The push handle of a survey cart tilts between three working angles. This part stands beside its foot and holds it there.

Datum: the handle's pivot; x backward, y up.
- Pivot: shoulder screw, 10 mm diameter, with 10 mm between the foot's face and the screw's head.
- Handle base: a vertical side face from y = -42 to -22 and x = -32 to 52. It has M8 threads at (1, -32) and (19, -32), and 8 mm dowels at (-11, -32) and (31, -32).
- Clamping lever: M8 stud on the handle's centreline, 55 mm from the pivot.
- Sprung pin: 10 mm, 105 mm from the pivot, 28 degrees behind the centreline. It reaches 7.5 mm past the foot's face, the last 0.8 mm of it chamfered.
- Handle angles: 14 degrees back, 1 degree forward, and midway.
- Load: 150 N forward, up to 958 mm above the pivot.
- 30 a year, outdoors.

The push makes 144 N m at the pivot, and friction under a hand lever can't be trusted with that. The sprung pin carries most of it in one of three 10.1 mm holes, and the lever's stud runs in a curved slot 8.2 mm wide. The slot's ends also stop the handle at its two extreme angles.

The plate is milled from 6061, with pivot, pin holes and slot cut in one set-up so that their radii agree. It is 9.8 mm thick, which leaves 0.2 mm of running play under the pivot screw's head.

The pin sees at most 144 / 0.105 = 1,370 N, or about 22 MPa where it bears on the hole's wall. Neighbouring holes are 13.7 mm apart, with 3.6 mm of metal between them below their chamfers.

At the base the moment is 150 x 0.99 = 149 N m. The dowels, 42 mm apart, take it as 3.5 kN each, or 45 MPa in bearing. Their holes are reamed together with the base's, so both dowels share the load.

The part in build123d (millimetres):

```python
"""Handle quadrant."""

from collections import namedtuple
from math import cos, radians, sin
from build123d import *

UP = (0, 0, 1)
DOWN = (0, 0, -1)
LOW = (Align.CENTER, Align.CENTER, Align.MIN)
CLEAR = {2.5: 2.9, 3: 3.4, 4: 4.5, 5: 5.5, 6: 6.6, 8: 9}
LEAD_IN = 0.5
BEAM_Z = 177
WHEELBASE = 470
FORK_L = 94
FRONT_Y = FORK_L / 2
REAR_Y = FRONT_Y + WHEELBASE
PIVOT_Y = 507
PIVOT_Z = 219
RAKE = 14
FOLD, INDEX_STOPS = 15, 3  # forward from the working rake, which is the rearmost: there the fully raised bar takes 95 N to lift the front wheel, twice the weight of resting arms
BASE_H = 20
QUADRANT_SCREWS = (-9, 9)
QUADRANT_DOWELS = (-21, 21)
QUADRANT_DOWEL_D = 8
QUADRANT_T, QUADRANT_R, QUADRANT_SLOT = 9.8, 12, 8.2
CLAMP_R = 55  # the lever takes up the index pin's play; 3.5 kN at a friction of 0.2 holds 38 N m
INDEX_R, INDEX_ANGLE = 105, 28
INDEX_PIN = 10
PIVOT_D = 10
QUADRANT = [(-32, -42), (52, -42), (90, 80), (46, 113), (-15, 68), (-32, -10)]
Bore = namedtuple("Bore", "at along d depth tap tap_depth sink ream", defaults=(0, 0, 0, False))


def plain(d, depth, places, along=DOWN, sink=0, ream=False):
    return [Bore(at, along, d, depth, sink=sink, ream=ream) for at in places]


def drill(holes):
    """Cuts a table of holes into the part that is being built."""
    for hole in holes:
        with Locations(facing(hole.at, hole.along)):
            Cylinder(hole.d / 2, hole.depth, align=LOW, mode=Mode.SUBTRACT)
            if hole.tap:
                Cylinder(hole.tap / 2, hole.tap_depth, align=LOW, mode=Mode.SUBTRACT)
            if hole.sink:
                Cone(hole.sink / 2, hole.d / 2, (hole.sink - hole.d) / 2, align=LOW, mode=Mode.SUBTRACT)


def facing(at, way=UP):
    return Location(Plane(tuple(at), z_dir=way))


def leaning(radius, angle):
    """A point so many degrees behind the upright."""
    return radius * sin(radians(angle)), radius * cos(radians(angle))


def on_base(ys):
    return [(REAR_Y - PIVOT_Y + y, BEAM_Z + BASE_H / 2 - PIVOT_Z, QUADRANT_T) for y in ys]


INDEX_HOLES = plain(INDEX_PIN + 0.1, QUADRANT_T, [(*leaning(INDEX_R, RAKE + INDEX_ANGLE - FOLD * k / (INDEX_STOPS - 1)), 0) for k in range(INDEX_STOPS)], UP, INDEX_PIN + 2 * LEAD_IN)
QUADRANT_HOLES = plain(CLEAR[8], QUADRANT_T, on_base(QUADRANT_SCREWS)) + plain(PIVOT_D, QUADRANT_T, [(0, 0, QUADRANT_T)], ream=True) + INDEX_HOLES
QUADRANT_DOWEL_HOLES = plain(QUADRANT_DOWEL_D, QUADRANT_T, on_base(QUADRANT_DOWELS), ream=True)

with BuildPart() as quadrant:
    with BuildSketch() as side:
        Polygon(*QUADRANT, align=None)
        fillet(side.vertices().sort_by(Axis.Y)[2:], QUADRANT_R)
        with BuildLine(mode=Mode.PRIVATE):
            swing = CenterArc((0, 0), CLAMP_R, 90 - RAKE, FOLD)
        SlotArc(swing, QUADRANT_SLOT, mode=Mode.SUBTRACT)
    extrude(amount=QUADRANT_T)
    drill(QUADRANT_HOLES + QUADRANT_DOWEL_HOLES)

result = quadrant.part
```
